Four of these, 240 a year, hold the bumper rails of an outdoor robot, two at each end, 84 mm to each side of the middle and 104 mm above ground. Measured forward from the robot's centre, the rail's back is at 466 mm, an upright end plate 3 mm thick stands on the part at 450, and a sloping strut lands on it between 389 and 450; a level web 3 mm thick, which backs the rail's overhang, is welded to the part's outer side from 405 to 466; a 3 mm sensor lead must pass through to the rail. A 1.5 kN knock may strike the rail straight ahead of one of them or at its tip, 291 mm from the middle, in rain and road spray.

A closed section carries the push and also gives the lead a covered way, so I use square steel tube, 25.4 mm with a 2 mm wall. Its steel is S355, which welds to rail, web, plate and strut, and each piece needs only two square saw cuts.

The 81 mm length runs from 385 to 466, which leaves 4 mm behind the strut's foot for its weld. The flat top gives plate and strut a straight seam.

A knock straight ahead enters on the tube's axis and leaves at its top, 12.7 mm higher: 1,500 / 177 mm² + 1,500 × 12.7 / 1,233 mm³ = 24 MPa, against a yield of 355. A knock at the tip acts 207 mm beside the tube. If the tube takes all of that bending, it sees 1,500 × 207 / 1,233 = 252 MPa. The web leads the bending into the tube, and the push adds its 24 MPa: 276 MPa. That is 17% over the yield of S235, which would fail a knock at the tip, and is why I use S355: its yield of 355 is 1.29 times that stress. The 21.4 mm bore passes the lead with ease.

The model, in OpenSCAD:

```openscad
// Bumper arm. x runs outward along the tube from its inner end, which stands 385 mm from the robot's centre; y and z count from the tube's axis, z up.

$fn = 96;

BUMPER_X = 466;
BUMPER_ARM_X = 385;
BUMPER_TUBE = [25.4, 2];  // steel S355: S235 would yield under a knock at the rail's tip

side = BUMPER_TUBE[0];
wall = BUMPER_TUBE[1];
length = BUMPER_X - BUMPER_ARM_X;
eps = 0.01;

module rounded_square(size, r) {
    offset(r = r)
        square(size - 2 * r, center = true);
}

rotate([90, 0, 90])
    difference() {
        linear_extrude(length)
            rounded_square(side, 2 * wall);
        translate([0, 0, -eps])
            linear_extrude(length + 2 * eps)
                rounded_square(side - 2 * wall, wall);
    }
```
